This wheel drives the rubber track of a small robot. Axial sizes are from the track's middle, outboard positive.
- The band's inner face runs at radius 81. Nine pairs of lugs pass per turn, each lug 15 high, 20 long at its root and 9 at its tip, from 6 to 27.5 either side of the middle.
- The endless band slides on from outboard. A ring, 162 across, then closes that side from 29 to 51. It has a recess of 96 × 4 and nine M6 screws on a 128 circle, every 40° from 90°, reaching 8 deep.
- The hub's face is at −10, its flange 73 across. It has a 40 spigot and four M8 threads on a 58 circle, at 45°.
- A bearing housing, 60 across, reaches to −28.
- Peak torque is 84 N m, at up to 170 rpm, in grit and wet.
- 200 a year.

The band must slide on over the teeth, so only the inner rim can be part of this piece. Rim and teeth are turned together from a slug of 6061-T6, and the nine gullets are then milled. At 200 a year that needs no casting pattern, and aluminium keeps the wheel light.

The gullets are 21 mm wide, 1 mm more than a lug's root. Their floors lie at radius 63.5, which leaves at least 1.3 mm under the lug tips, so the band rests on the rims and not on its lugs. If one pair of lugs takes the whole pull, that is 84 / 0.081 = 1,040 N over 43 mm of lug width, or 24 N/mm.

An 80 mm cup on the inboard side clears the hub's flange and takes in the bearing housing. The web between the cups is 16 mm thick. A 95.9 mm seat centres the outer ring, whose M6 threads sit in the solid of the teeth.

CAD program (CadQuery, mm):

```python
"""Sprocket."""

from math import hypot
import cadquery as cq

LUG_L = (20, 9)
SPROCKET_R = 81
WHEEL_IN = 29
WHEEL_OUT = 51
TEETH = 9
TOOTH_R = 64
HUB_SCREW_R = 29
CUP_D = 80
SPROCKET_WEB = (-10, 6)
TIP_R = SPROCKET_R - 1.5
GULLET_R = 74
GULLET_W = LUG_L[0] + 1
HUB_PILOT = 40
RIM_SEAT = (96, 4)
PITCH = {2.5: 0.45, 3: 0.5, 4: 0.7, 5: 0.8, 6: 1, 8: 1.25, 10: 1.5}
CLEAR = {3: 3.4, 4: 4.5, 5: 5.5, 6: 6.6, 8: 9, 10: 11}


def level(z):
    return cq.Workplane("XY", origin=(0, 0, z))


def tap(d, depth, places):
    """Blind threads, with the core hole running on two pitches."""
    core = places.circle(round(d - PITCH[d], 1) / 2).extrude(-(depth + 2 * PITCH[d]))
    return core.union(places.circle(d / 2).extrude(-depth))


def sprocket_teeth():
    gullets = (
        level(-WHEEL_IN)
        .polarArray(GULLET_R + 10, 90 + 180 / TEETH, 360, TEETH)
        .slot2D(20 + GULLET_W, GULLET_W)
        .extrude(2 * WHEEL_IN)
    )
    return (
        level(-WHEEL_IN)
        .circle(TIP_R)
        .extrude(2 * WHEEL_IN)
        .cut(gullets)
        .edges("|Z")
        .filter(lambda e: hypot(e.Center().x, e.Center().y) > TIP_R - 0.01 and abs(e.Center().y) > 0.01)
        .fillet(2)
    )


def make_sprocket():
    """The teeth and the inner of the two rims that carry the track; z = 0 is the track's middle."""
    cup, spigot, top = CUP_D / 2, RIM_SEAT[0] / 2 - 0.05, WHEEL_IN + RIM_SEAT[1] - 0.5
    rim = (
        level(-WHEEL_OUT)
        .circle(SPROCKET_R)
        .extrude(WHEEL_OUT - WHEEL_IN)
        .faces("<Z")
        .edges()
        .chamfer(2)
        .faces(">Z")
        .edges()
        .chamfer(SPROCKET_R - TIP_R)
    )
    seat = level(-WHEEL_IN).circle(spigot).extrude(top + WHEEL_IN).faces(">Z").edges().chamfer(0.5)
    web = SPROCKET_WEB[1] - SPROCKET_WEB[0]
    return (
        rim.union(sprocket_teeth())
        .union(seat)
        .cut(level(-WHEEL_OUT).circle(cup).extrude(SPROCKET_WEB[0] + WHEEL_OUT))
        .cut(level(SPROCKET_WEB[1]).circle(cup).extrude(top - SPROCKET_WEB[1]))
        .cut(level(SPROCKET_WEB[0]).circle(HUB_PILOT / 2).extrude(web))
        .cut(level(SPROCKET_WEB[0]).polarArray(HUB_SCREW_R, 45, 360, 4).circle(CLEAR[8] / 2).extrude(web))
        .cut(tap(6, 11, level(WHEEL_IN).polarArray(TOOTH_R, 90, 360, TEETH)))
    )


result = make_sprocket()
```
